We need the piece that ties together the base of a four-footed walking cane. Datum: the axis of the upright, with x in the walking direction and y toward the user.

An 18 mm steel upright passes through the piece at the datum, square to it. Two 12 mm steel leg tubes lie against its underside and touch the upright at y = +15 and y = −15 (centre lines). From there the first runs out both ways at 15.5° to the x axis, toward +y, and the second at 43°, toward −y. They start to curve down to the feet at x = ±58 and x = ±65. Stay inside that. A round cover, 29 mm across, will stand on top around the upright.

The upright brings down 1,360 N once and 612 N daily, 27 mm off its axis along x. All three tubes are S355. Use is outdoors and wet, and we build 100,000 a year.

The three tubes are weldable steel, so the plate is S355 sheet too and everything is welded. Bare S355 rusts in the wet, so the base is powder-coated after welding. One die stroke pierces and blanks it, and tumbling takes off the burr.

The outline is 96 × 76 mm. I shift its middle 11 mm toward the wide-splayed leg, so the edges lie at y = +27 and −49. That keeps more than 40 mm of each leg arm under the plate for welding, and the 43° arms leave through the rounded corners. The corners have a 14 mm radius, kind to shins and to the die.

The hole is 18.2 mm: the upright slides in with 0.1 mm all round, a gap that a fillet weld closes easily. It lies 18 mm from the nearest edge, over four thicknesses, so piercing does not distort the rim.

The offset load puts 1,360 × 27 = 37 N·m into the plate between the legs. I choose 4 mm; 3 mm would have little more than half the bending strength.

CAD program (FreeCAD, mm):

```python
"""Base plate."""

import FreeCAD as App
import Part
from FreeCAD import Vector

PLATE_L, PLATE_W, PLATE_R = 96, 76, 14
PLATE_T = 4
PLATE_Y = -11
STEM_D = 18
PLATE_HOLE = STEM_D + 0.2

plate = Part.makeBox(
    PLATE_L, PLATE_W, PLATE_T, Vector(-PLATE_L / 2, PLATE_Y - PLATE_W / 2, 0)
)
corners = [
    e
    for e in plate.Edges
    if abs(e.Vertexes[0].Z - e.Vertexes[-1].Z) > PLATE_T / 2
]
plate = plate.makeFillet(PLATE_R, corners)

result = plate.cut(Part.makeCylinder(PLATE_HOLE / 2, PLATE_T))
Part.show(result)
```
